When its coil is powered, a shut-off valve for hydrogen peroxide pulls a plunger up against a fixed magnet pole. This part is that pole. It also closes the top of the pressure tube. Heights are from the valve body's face.

- Tube: 316, 18 mm outside, 16 mm bore, ending at 18 mm with a 0.5 mm outside bevel. The joint must be tight for good, and its root must be open to inspection from inside.
- Plunger: top face at 15.7 mm when shut; it must stop after 1.6 to 1.8 mm.
- Spring: 7.4 mm across, lower end at 12 mm, 13 mm long when shut.
- Coil: bore 18.3 mm up to 32.3 mm, then 8.5 mm; top face at 34 mm. A nut M8 x 1, 4 mm high, holds it down.
- Pull: at least 16 N.
- 45 bar at most, wetted by peroxide, which rust would decompose.
- Two a year.

The pole must be magnetic, weldable to 316 and slow to rust. I take 430, turned from bar. Bare, it would still rust in time, so its wetted face gets a 0.05 mm fluoropolymer coat after welding.

The pole face is at 17.5 mm and stops the plunger after 1.8 mm, or a little less once coated. It is 15 mm across, less an 8 mm pocket for the spring, which leaves 126 mm2. A pull of 16 N there needs about 0.56 T, well below saturation. The pocket's floor at 25 mm gives the spring its 13 mm.

A cone only 0.5 mm high centres the core in the tube. A longer spigot would hide the weld's root and make a crevice. With the bevel on the tube, the core's own bevel forms a V for a full butt weld. At 45 bar the end force is 0.9 kN, or 17 MPa in a 1 mm weld.

The 18 mm body ends at 32 mm, just under the coil's step. An M8 x 1 stud reaches 40 mm, 2 mm past the nut.

The model, in FreeCAD:

```python
"""Shutoff core."""

import FreeCAD as App
import Part
from FreeCAD import Vector

M8F_D = 8
STUD_RELIEF_D, STUD_RELIEF_WIDTH = 6.5, 1.5
LEAD_IN = 0.5
SLEEVE_D = 18
SLEEVE_BORE = 16
SLEEVE_TOP = 18
CORE_TOP, STUD_TOP, SPRING_BORE, WELD_BEVEL = 32, 40, 8, 0.5
POLE_Z = SLEEVE_TOP - LEAD_IN  # a core butts on its sleeve and is centred by a short cone, so the weld's root lies open
SPRING_FLOOR = 25

CORE_OUTSIDE = [
    (SLEEVE_BORE / 2 - LEAD_IN, POLE_Z),
    (SLEEVE_BORE / 2, SLEEVE_TOP),
    (SLEEVE_D / 2 - WELD_BEVEL, SLEEVE_TOP),
    (SLEEVE_D / 2, SLEEVE_TOP + WELD_BEVEL),
    (SLEEVE_D / 2, CORE_TOP - 0.5),
    (SLEEVE_D / 2 - 0.5, CORE_TOP),
    (STUD_RELIEF_D / 2, CORE_TOP),
    (STUD_RELIEF_D / 2, CORE_TOP + STUD_RELIEF_WIDTH),
    (M8F_D / 2, CORE_TOP + STUD_RELIEF_WIDTH),
    (M8F_D / 2, STUD_TOP - 0.8),
    (M8F_D / 2 - 0.8, STUD_TOP),
]
inside = [(SPRING_BORE / 2, POLE_Z), (SPRING_BORE / 2, SPRING_FLOOR), (0, SPRING_FLOOR), (0, STUD_TOP)]
profile = CORE_OUTSIDE + inside[::-1]

points = [Vector(x, 0, z) for x, z in profile]
face = Part.Face(Part.makePolygon(points + points[:1]))
result = face.revolve(Vector(0, 0, 0), Vector(0, 0, 1), 360)
Part.show(result)
```
